Close the underside of a wafer prealigner's base plate, so that dust from its belt stays in. The cover comes off only on the bench, for belt changes.

Take x from the plate's rear end, y from its centre line and z from the host's ledge. The openings to be covered are:
- a belt window starting at x 15, which widens from y ±18 at x 33 to ±27 at x 210;
- a round bay, 75.6 mm across, at x 240;
- a tube shaft at x 24 to 46, reaching y 38, and a groove from it to the bay, which stays within y 37.

The plate's general underside is at z 2. Its mounting pad, at z 0, may be recessed to that level. The host's M5 screws enter at y ±47, x 9 and 54, and need their metal. The ledge under the first 70 mm is flat, and the cover must not touch it. Solid metal for fixings lies beside the window, out to y ±28 as far as x 98 and ±31 from there to x 190, and outside the bay. No outside load; 400 a year.

Only 2 mm lies between the plate and the ledge, which rules out a folded rim or raised screw heads. A flat 1.5 mm sheet of 5052 leaves 0.5 mm free. Laser cutting gives the outline, and the screw holes are countersunk in a jig. The M2 countersinks are 1.05 mm deep, down to the 2.4 mm holes, and the heads, 1.24 mm high, stay within the sheet.

At 270 x 82 mm, from x 12 to 282, the cover overlaps the window by 3 mm at the rear, the bay by about 4 mm at the front and the tube shaft by 3 mm at the side. Its edge at y 41 stays clear of the M5 threads.

Eight screws stand in four pairs. Three pairs follow the widening window, from y ±24 to ±28; the foremost, at x 275, lies outside the bay at y ±30. Corners are R8, to suit a milled recess. The sheet is anodised.

CAD program (CadQuery, mm):

```python
"""Belt cover. x and y are the brief's; z = 0 is the cover's underside, 0.5 above the ledge."""

import cadquery as cq

CLEAR = 2.4  # clearance holes
COUNTERSINK = 4.5  # ISO 10642
SHEET = 1.5

BELT_COVER = (12, 282, -41, 41)
BELT_COVER_R = 8
BELT_COVER_SCREWS = [(x, side * y) for x, y in ((20, 24), (105, 26), (180, 28), (275, 30)) for side in (-1, 1)]

x0, x1, y0, y1 = BELT_COVER

result = (
    cq.Workplane("XY")
    .center((x0 + x1) / 2, (y0 + y1) / 2)
    .rect(x1 - x0, y1 - y0)
    .extrude(SHEET)
    .edges("|Z")
    .fillet(BELT_COVER_R)
    .faces("<Z")
    .workplane(origin=(0, 0, 0))
    .pushPoints(BELT_COVER_SCREWS)
    .cskHole(CLEAR, COUNTERSINK, 90)
)
```
